- Fixes a fan wheel to the steel cup of its motor; 20,000 a year.
- The cup is 102.4 mm across, with a 3 mm wall. It runs forward from 3 mm behind the wheel's seating plane.
- The wheel's back plate bears on the rear of this part at five flat spots, 20 mm across, equally spaced at 60 mm radius.
- M5 screws come from behind at those spots, reaching at least 9 mm past the seating plane. Each clamps with 6.5 kN. There is no access for a nut.
- Blades begin at about 85 mm radius.
- 1.9 N·m at starting, 2,000 rpm, 0.92 kg of wheel.
- Room air with dripping water.

With no room for nuts, the threads have to be in the flange itself. In 2.66 mm sheet, 6.5 kN would shear the thread at 6,500/(π × 4.48 × 2.66) = 174 MPa, too much for DC01. Extruding the holes into 2 mm collars lengthens the thread to 4.66 mm and brings this down to 99 MPa.

The flange is stamped, and its inner edge is turned up into a neck 19 mm high with a 102.5 mm bore, 0.05 mm clear of the cup all round. The weld runs round the neck's far edge, which keeps heat and bead away from the seating face.

The outside is 140 mm, just enough to back the five 20 mm seats. The threads lie only 1.6 mm from the neck's bend, so they are drilled and tapped after forming. Three index holes complete the disc. It is painted with the threads masked.

The model, in OpenSCAD:

```openscad
// Rotor flange.

$fn = 192;

CUP_R = 51.2;
FLANGE_R = 70;
FLANGE_H = 19;
FLANGE_T = 2.66;
FLANGE_BEND = 2;
WELD_GAP = 0.05;
COLLAR_H = 2;
COLLAR_BORE = 4;  // as extruded; it is drilled and tapped once the neck is formed
WHEEL_SCREW_R = 60;
WHEEL_SCREWS = 5;
WHEEL_SCREW_ANGLE = 39.5;
INDEX_R = 63.5;
INDEX_HOLES = [[58, 6.5], [234, 4.5], [240, 4.5]];  // [angle, diameter]
pierced = true;

t = FLANGE_T;
r = CUP_R + WELD_GAP;
eps = 0.01;

// Points on an arc about centre c, from angle a0 to a1
function arc(c, radius, a0, a1, steps = 24) =
    [for (i = [0:steps])
        let (a = a0 + (a1 - a0) * i / steps)
        c + radius * [cos(a), sin(a)]];

module polar(r, angle) {
    rotate([0, 0, angle]) translate([r, 0, 0]) children();
}

module wheel_screw_spots() {
    for (k = [0:WHEEL_SCREWS - 1])
        polar(WHEEL_SCREW_R, WHEEL_SCREW_ANGLE + 360 / WHEEL_SCREWS * k) children();
}

module hole(d) {
    translate([0, 0, -eps]) cylinder(d = d, h = t + COLLAR_H + 2 * eps, $fn = 96);
}

// Flat ring and upright neck, joined by a bend of constant thickness
module body() {
    bend = [r + t + FLANGE_BEND, t + FLANGE_BEND];
    rotate_extrude()
        polygon(concat(
            [[FLANGE_R, 0]],
            arc(bend, FLANGE_BEND + t, 270, 180),
            [[r, FLANGE_H], [r + t, FLANGE_H]],
            arc(bend, FLANGE_BEND, 180, 270),
            [[FLANGE_R, t]]
        ));
}

difference() {
    union() {
        body();
        wheel_screw_spots()  // extruded holes lengthen the M5 threads
            cylinder(d = COLLAR_BORE + t, h = t + COLLAR_H, $fn = 96);
    }
    wheel_screw_spots() hole(pierced ? 5 : COLLAR_BORE);
    if (pierced)
        for (h = INDEX_HOLES)
            polar(INDEX_R, h[0]) hole(h[1]);
}
```
